Around each moulded RJ45 jack a conducting shell joins the plug's metal shell to the board's earth and the front plate. Sizes in mm: from the jack's centre line, back from its face, up from the board.

- Jack: 16 wide, 25 long, 16 high. Mouth 11.9 x 6.8, floor 4.2 up; latch slots above it, 6.3 wide to 12.6 up and 4.06 wide to 14.2 up.
- Grooves at the mouth's sides: 13.8 across, 3.6 high, centred 9.4 up, 5.4 deep. The plug's shell is 11.7 wide.
- Recesses under the jack, 0.65 high, at 3.7 back and along the rear edge.
- Contact tails reach 3.8 from the centre and 22.8 back; keep 1.4 away.
- The plate's edge is 16.6 up, from 1.1 to 2.6 back.
- Jacks stand 17 apart on a 1.6 board, and this part is soldered to it through 1.3 holes.
- 480,000 a year.

Brass C260, 0.25 mm thick and nickel plated, springs, solders and suits a progressive die. The folded shell is 16.6 mm wide, so neighbours stay 0.4 mm apart.

A finger from each side wraps round the face into the mouth's groove. It is 2.8 mm wide and leans in 9°, so its crest stands about 0.26 mm in the plug's path and presses the shell. In the roof, a 6 mm wide leaf rises toward the front and touches the plate's edge. Its free crest stands about 0.5 mm above that edge, so it presses it with about 1.8 N. A leaf 3° flatter would stand only 0.04 mm above the edge: this gives about 0.15 N, and tolerances can take the contact away altogether.

Two solder pins earth it, one on each side, 9 and 12 mm back. Facing pins of neighbouring jacks are only 0.65 mm apart across the row, so 1.3 mm holes in line would run into each other.

Two side tabs and two hooks on the rear flap fold into the recesses and hold the shell on. The hooks sit only at the flap's ends, from 5.55 mm off centre, which keeps them 1.7 mm sideways from the contact tails.

The part in CadQuery (millimetres):

```python
"""Jack shield."""

from math import cos, radians, sin, tan
import cadquery as cq

JACK_W = 16
JACK_L = 25
JACK_H = 16
JACK_FLOOR = 4.2
MOUTH_H = 6.8
LATCH_SLOTS = [(6.3, 8.4), (4.06, 10)]  # width and height over the floor
UNDER_FLOOR = 0.65
TAIL_L = 2.8
SHIELD_T, SHIELD_PLAY, SIDE_FOOT = 0.25, 0.05, 1
FINGER_X, FINGER_Z, FINGER_W, FINGER_L, FINGER_LEAN, FINGER_TIP = 6.3, 9.4, 2.8, 4, 9, (25, 1.1)  # the tip's angle and length
LEAF_W = 6
LEAF_ROOT = -11.7
LEAF_CREST = -2.4
LEAF_RISE = 0.92  # free; the plate's edge presses the crest down by about 0.5
LEAF_TIP = (40, 1.3)
LEAF_CUT = 0.3
CRIMP_Y = -3.7
CRIMP_W = 2
CRIMP_L = 1.6
SHIELD_X = JACK_W / 2 + SHIELD_PLAY + SHIELD_T / 2
SHIELD_PINS, SHIELD_PIN_W = [(-SHIELD_X, -9), (SHIELD_X, -12)], 1
FLAP_W = 2 * SHIELD_X - 5 * SHIELD_T
HOOK_X = (FLAP_W - CRIMP_W) / 2  # the rear flap hooks under at its ends only, clear of the tails by IEC 60603-7's creepage of 1.4


def along(point, angle, length):
    return point[0] + length * cos(radians(angle)), point[1] + length * sin(radians(angle))


def sheet_section(line, t, radii, plane="YZ", offset=0):
    """The section of a bent sheet, from its middle line and its inside radii."""
    points = [cq.Vector(*p) for p in line]
    section = cq.Workplane(plane).workplane(offset=offset).moveTo(*line[0])
    # up one side of the sheet and back down the other
    for path, bends in ((points, radii), (points[::-1], radii[::-1])):
        runs = [(b - a).normalized() for a, b in zip(path, path[1:])]
        sides = [cq.Vector(-d.y, d.x) * (t / 2) for d in runs]
        start, end = path[0] + sides[0], path[-1] + sides[-1]
        section = section.lineTo(start.x, start.y)
        for i, r in enumerate(bends):
            setback = (r + t / 2) * tan(runs[i].getAngle(runs[i + 1]) / 2)
            a = path[i + 1] - runs[i] * setback + sides[i]
            b = path[i + 1] + runs[i + 1] * setback + sides[i + 1]
            section = section.lineTo(a.x, a.y).tangentArcPoint((b.x, b.y), relative=False)
        section = section.lineTo(end.x, end.y)
    return section.close()


def mirrored(half):
    return half + [(-x, *rest) for x, *rest in reversed(half)]


ROOF_Z, CRIMP_Z = JACK_H + SHIELD_T / 2, UNDER_FLOOR - SHIELD_PLAY - SHIELD_T / 2
FLAP_Y, WRAP_Y = -JACK_L - SHIELD_PLAY - SHIELD_T / 2, 1.5 * SHIELD_T + SHIELD_PLAY
SHIELD_SIDES = mirrored([(SHIELD_X, SIDE_FOOT), (SHIELD_X, ROOF_Z)])
SHIELD_ENDS = [(SHIELD_T / 2, 0), (SHIELD_T / 2, ROOF_Z), (FLAP_Y, ROOF_Z), (FLAP_Y, SIDE_FOOT)]
HOOK_LINE = [SHIELD_ENDS[-1], (FLAP_Y, CRIMP_Z), (FLAP_Y + CRIMP_L, CRIMP_Z)]
SIDE_Y = (-2 * SHIELD_T, FLAP_Y + 2.5 * SHIELD_T)
CRIMP_LINE = [(SHIELD_X, SIDE_FOOT), (SHIELD_X, CRIMP_Z), (SHIELD_X - CRIMP_L, CRIMP_Z)]
FINGER_CREST = along((FINGER_X, WRAP_Y), -90 - FINGER_LEAN, FINGER_L)
FINGER_LINE = [(SHIELD_X, SIDE_Y[0]), (SHIELD_X, WRAP_Y), (FINGER_X, WRAP_Y), FINGER_CREST, along(FINGER_CREST, FINGER_TIP[0] - 90, FINGER_TIP[1])]
LEAF_TOP = (LEAF_CREST, ROOF_Z + LEAF_RISE)
LEAF_LINE = [(LEAF_ROOT - 2 * SHIELD_T, ROOF_Z), (LEAF_ROOT, ROOF_Z), LEAF_TOP, along(LEAF_TOP, -LEAF_TIP[0], LEAF_TIP[1])]
LEAF_OPENING = (LEAF_LINE[0][0], LEAF_CREST + LEAF_TIP[1] + LEAF_CUT)
FINGER_RADII, LEAF_RADII = [SHIELD_T, SHIELD_T, 4 * SHIELD_T], [2 * SHIELD_T] * 2
WINDOW_STEPS = [(FINGER_X + 0.3, MOUTH_H), *[(w / 2, h) for w, h in LATCH_SLOTS]]
SHIELD_WINDOW = [(x + 0.1, JACK_FLOOR + z) for (x, top), low in zip(WINDOW_STEPS, [-0.1] + [h + 0.1 for _, h in WINDOW_STEPS]) for z in (low, top + 0.1)]

shield = sheet_section(SHIELD_ENDS, SHIELD_T, [SHIELD_T] * 2).extrude(FLAP_W / 2, both=True)
shield = shield.union(
    sheet_section(SHIELD_SIDES, SHIELD_T, [SHIELD_T] * 2, "XZ", -SIDE_Y[0]).extrude(SIDE_Y[0] - SIDE_Y[1])
)
shield = shield.cut(
    cq.Workplane("XZ").polyline(mirrored(SHIELD_WINDOW)).close().extrude(SHIELD_T, both=True)
)
shield = shield.cut(
    cq.Workplane("XY", origin=(0, LEAF_OPENING[0], JACK_H))
    .box(LEAF_W + 2 * LEAF_CUT, LEAF_OPENING[1] - LEAF_OPENING[0], SHIELD_T, centered=(True, False, False))
)
shield = shield.union(sheet_section(LEAF_LINE, SHIELD_T, LEAF_RADII).extrude(LEAF_W / 2, both=True))
for side in (-1, 1):
    finger, tab = ([(side * x, u) for x, u in line] for line in (FINGER_LINE, CRIMP_LINE))
    shield = (
        shield
        .union(sheet_section(finger, SHIELD_T, FINGER_RADII, "XY", FINGER_Z).extrude(FINGER_W / 2, both=True))
        .union(sheet_section(tab, SHIELD_T, [SHIELD_T], "XZ", -CRIMP_Y).extrude(CRIMP_W / 2, both=True))
        .union(sheet_section(HOOK_LINE, SHIELD_T, [SHIELD_T], "YZ", side * HOOK_X).extrude(CRIMP_W / 2, both=True))
    )
shield = shield.union(
    cq.Workplane("XY", origin=(0, 0, -TAIL_L))
    .pushPoints(SHIELD_PINS)
    .box(SHIELD_T, SHIELD_PIN_W, TAIL_L + SIDE_FOOT, centered=(True, True, False))
)

result = shield
```
